- Outer wall of a small motor's rotor. It carries the magnets and leads their flux from one to the next. Heights are above the mounting face.
- Twelve magnets, 6 mm long and 1.5 thick, are glued inside at z 5.6 to 11.6, outer faces at radius 9.78, poles alternating. Each sends up to 22 µWb into the ring, half to either side.
- From above, a spigot of 19.65 mm h6 is pressed in, z 11.9 to 13.2; the shoulder over it is 22.2 mm across and rests on the ring's top at z 13.2.
- The motor's leads pass below, fixed, up to z 3.2.
- The rotor must turn within a 25 mm circle.
- At 28,300 rpm each magnet presses outward with 17 N.
- Wet outdoor use, -10 to 80 °C.
- One per motor, 1,000 a year.

Flux decides the wall. Half a magnet's 22 µWb through 1.3 x 6 mm of steel is 1.4 T, which mild steel carries without saturating, and the ring's overhang at both ends lowers it further. Aluminium or austenitic stainless would carry almost none of it.

S235 tube leaves little to cut away. Bore, outside and top face are turned in one chucking, so the magnets run true to the cap.

- Bore 19.6 H7: the spigot is 0.016 to 0.05 mm tight, and the magnets get 0.02 mm of glue.
- Outside 22.2 mm, flush with the shoulder above.
- The lower edge is at z 3.8, 0.6 mm over the leads.
- Chamfers of 0.3 mm in the bore lead spigot and magnets in; the outer edges have 0.15 mm.

Spin loads it lightly: its own mass gives 7850 x 31² = 7.5 MPa, and the magnets add about 4. The press fit adds more, but only near the top edge. A black electro-coat keeps rust off, masked at the spigot's seat to hold the fit.

The part in FreeCAD (millimetres):

```python
"""Flux ring."""

import FreeCAD as App
import Part
from FreeCAD import Vector

BELL_D = 22.2
LEAD_IN = 0.3
RING_BORE = 19.6
RING_Z = 3.8  # the turning ring clears the leads by 0.6
SEAM_Z = 13.2
RING_EDGE = 0.15


def circles(shape, radius):
    return [e for e in shape.Edges
            if isinstance(e.Curve, Part.Circle) and abs(e.Curve.Radius - radius) < 1e-4]


base = Vector(0, 0, RING_Z)
ring = Part.makeCylinder(BELL_D / 2, SEAM_Z - RING_Z, base)
ring = ring.cut(Part.makeCylinder(RING_BORE / 2, SEAM_Z - RING_Z, base))
ring = ring.makeChamfer(LEAD_IN, circles(ring, RING_BORE / 2))
ring = ring.makeChamfer(RING_EDGE, circles(ring, BELL_D / 2))

result = ring
Part.show(result)
```
